Background: a children's robot has four AAA cells in a bay standing out of its back. This part closes the bay.

Datum: the middle of the bay on the robot's back face; x across, z along the cells, y outward, mm.

- The bay's rim is 46 × 52.8 outside and stands 8 high, widening by 0.1 a side toward its foot, where a 0.6 radius runs into the back face. Its opening is 43.2 × 50.
- Threaded M2 inserts, 4 deep, lie flush with the back face at x 0, z ±31.2.
- The cells lie side by side, 10.8 apart, their tops up to 4.6 above the back face. They must not jump out of their contacts when the robot falls.
- Children must not reach the cells without a tool, and the fasteners must stay with the cover when it is off.
- Cells are changed often, indoors.
- 3,000 a year.

An ABS moulding with 1.6 mm walls fits over the rim like a lid, with 0.3 mm of play a side and a chamfered mouth to lead it on. It stands 9.8 mm off the back.

Two ears, 5 mm high, take M2 × 8 screws, which reach 3 mm into the inserts. To keep them captive, each ear is hollow underneath: a 4.4 mm room below a floor of 1.3 mm. A push-on washer, 4 mm across and 0.3 thick, grips the thread inside it. As the screw is undone the washer rides up with it. It has about 3.3 mm to travel, just more than the 3 mm that frees the thread, so the screw comes loose from the insert but not from the cover.

Two ribs across all four cells end 4.8 mm above the back face. They clear the fattest cell by 0.2 mm and stop it from jumping out. Everything draws along y, so a plain two-part mould makes it.

CAD program (build123d, mm):

```python
"""Battery cover. The brief's datum, the middle of the bay on the back face, lies here at x = 0, y = 23, z = -11.2."""

import math
from build123d import *

SMALL, BOARD_SCREW, MEDIUM, LARGE = 2, 2.2, 2.3, 2.6
CLEARANCE = {SMALL: 2.3, BOARD_SCREW: 2.6, MEDIUM: 2.6, LARGE: 2.9}
INSIDE_RADIUS = 0.8
BACK_DEPTH = 23
CELL_PITCH = 10.8
CELL_X = [CELL_PITCH * (k - 1.5) for k in range(4)]
BAY_Z, BAY_WIDTH, BAY_LENGTH = -11.2, 4 * CELL_PITCH, 50
BAY_WALL = 1.4
BAY_RIM = 31
COVER_WALL, COVER_PLAY, COVER_RIB_Y, COVER_RIB_Z = 1.6, 0.3, 27.8, 10
COVER_SCREWS = [BAY_Z + side * (BAY_LENGTH / 2 + 6.2) for side in (-1, 1)]
EAR_D, EAR_HEIGHT, EAR_FLOOR, EAR_ROOM = 7, 5, 1.3, 4.4


def slope(degrees):
    return math.tan(math.radians(degrees))


def rod(tip, root, d, draft=0):
    """A round boss or core pin, d across at its tip and growing toward its root."""
    run = Vector(root) - Vector(tip)
    plane = Plane(tip, z_dir=run)
    if not draft:
        return Solid.make_cylinder(d / 2, run.length, plane)
    return Solid.make_cone(d / 2, d / 2 + run.length * slope(draft), run.length, plane)


def rib(xs, ys, zs, along, draft=0.6):
    """A rib or core blade. Along its axis the pair is (tip, root); the other pairs hold at the tip."""
    spans, k = [xs, ys, zs], "XYZ".index(along)
    ends = []
    for level, grow in zip(spans[k], (0, abs(spans[k][1] - spans[k][0]) * slope(draft))):
        (a0, a1), (b0, b1) = [(min(s) - grow, max(s) + grow) for s in (spans[(k + 1) % 3], spans[(k + 2) % 3])]
        corners = [(level, a, b) for a, b in ((a0, b0), (a1, b0), (a1, b1), (a0, b1))]
        ends.append(Wire.make_polygon([c[-k:] + c[:-k] for c in corners]))
    return Solid.make_loft(ends, ruled=True)


def bay_box(more, ys, draft=0.6):
    x, z = BAY_WIDTH / 2 + more, BAY_LENGTH / 2 + more
    return rib((-x, x), ys, (BAY_Z - z, BAY_Z + z), "Y", draft)


def rounded_bay(more, ys, radius, draft=0.6):
    """The bay's outline, rounded on all edges but those of its root."""
    with BuildPart() as box:
        add(bay_box(more, ys, draft))
        fillet(box.edges().filter_by(lambda e: abs(e.center().Y - ys[1]) > 0.1), radius)
    return box.part


def cover_form(inset):
    top = BAY_RIM + 0.2 + COVER_WALL - inset
    return rounded_bay(BAY_WALL + COVER_PLAY + COVER_WALL - inset, (top, BACK_DEPTH), INSIDE_RADIUS + COVER_WALL - inset, 1.5)


def ear_rooms(more=0):
    return [rod((0, BACK_DEPTH + EAR_HEIGHT - EAR_FLOOR + more, z), (0, BACK_DEPTH, z), EAR_ROOM + 2 * more, 1) for z in COVER_SCREWS]


with BuildPart() as cover:
    add(cover_form(0))
    for z in COVER_SCREWS:
        add(rod((0, BACK_DEPTH + EAR_HEIGHT, z), (0, BACK_DEPTH, z), EAR_D, 1.5))
        add(rod((0, BACK_DEPTH + EAR_HEIGHT, z), (0, BACK_DEPTH, z), CLEARANCE[SMALL]), mode=Mode.SUBTRACT)
    add(ear_rooms(), mode=Mode.SUBTRACT)
    add(cover_form(COVER_WALL), mode=Mode.SUBTRACT)
    mouth = cover.faces().sort_by(Axis.Y)[0].inner_wires().sort_by(SortBy.LENGTH)[-1]
    chamfer(mouth.edges(), COVER_PLAY)  # leads it over the bay, and clears the bay's rounded root
    for z in (BAY_Z - COVER_RIB_Z, BAY_Z + COVER_RIB_Z):  # these keep the cells down
        add(rib((-CELL_X[3] - 3, CELL_X[3] + 3), (COVER_RIB_Y, BAY_RIM + 0.5), (z - 0.55, z + 0.55), "Y"))

result = cover.part
```
